Seal the joint between a small die-cast terminal box and its lid.

- Both faces are flat and 95 mm across. The opening is 88 mm in diameter, less three screw bosses of 5.5 mm radius that run out to the rim; the corners beside them are rounded by 3 mm.
- Three M4 screws stand on an 82 mm circle, 120° apart.
- The lid bows slightly between the screws, and the joint must still hold there.
- Protection IP66/67, outdoors, -25 to +40 °C, with traces of oil.
- The lid is taken off for wiring and goes back on the same seal.
- 3,000 a year.

With only three screws, the joint is weakest midway between them, where the lid lifts a little. A thin, hard gasket would open there first. I take soft NBR sheet of 1.5 mm and let the screws close it to 1.1 mm. That is a squeeze of 27%, enough to leave some in hand where the lid bows. NBR also stands the traces of oil.

The outline follows the two faces, so nothing hangs into the opening: a band 3.5 mm wide that swells round each screw. The screw holes are 4.5 mm. Between each hole and the opening 3.25 mm of rubber remains, so water that creeps down a screw is still outside the seal.

A flat shape like this is cut from sheet in one stroke of a steel-rule die. Its three holes place it only while the screws are in them: with the lid off, nothing holds it, and it can slip or drop. So it must be stuck to the lid before first fitting, with a thin dab of contact adhesive between each screw hole and the outer rim, where the 3.25 mm that seal stay clean. It then comes off and goes back with the lid.

The model, in build123d:

```python
"""Lid gasket."""

from build123d import *

BOX_D = 95
BOX_WALL = 3.5
LID_GASKET_T = 1.5
LID_SCREWS = 3
LID_SCREW_CIRCLE = 82
LID_SCREW_START = 30
LID_HOLE_D = 4.5
LID_BOSS_D = 11


def box_mouth(z):
    """The opening that box, gasket and lid share: round, less the three screw bosses."""
    with BuildSketch(Plane.XY.offset(z)) as mouth:
        Circle(BOX_D / 2 - BOX_WALL)
        with PolarLocations(LID_SCREW_CIRCLE / 2 + LID_BOSS_D / 2, LID_SCREWS, LID_SCREW_START):
            SlotCenterToCenter(LID_BOSS_D, LID_BOSS_D, mode=Mode.SUBTRACT)
        offset(amount=-3)
        offset(amount=3)  # rounds the corners beside the bosses
    return mouth.sketch


with BuildPart() as gasket:
    with BuildSketch():
        Circle(BOX_D / 2)
        add(box_mouth(0), mode=Mode.SUBTRACT)
        with PolarLocations(LID_SCREW_CIRCLE / 2, LID_SCREWS, LID_SCREW_START):
            Circle(LID_HOLE_D / 2, mode=Mode.SUBTRACT)
    extrude(amount=LID_GASKET_T)

result = gasket.part
```
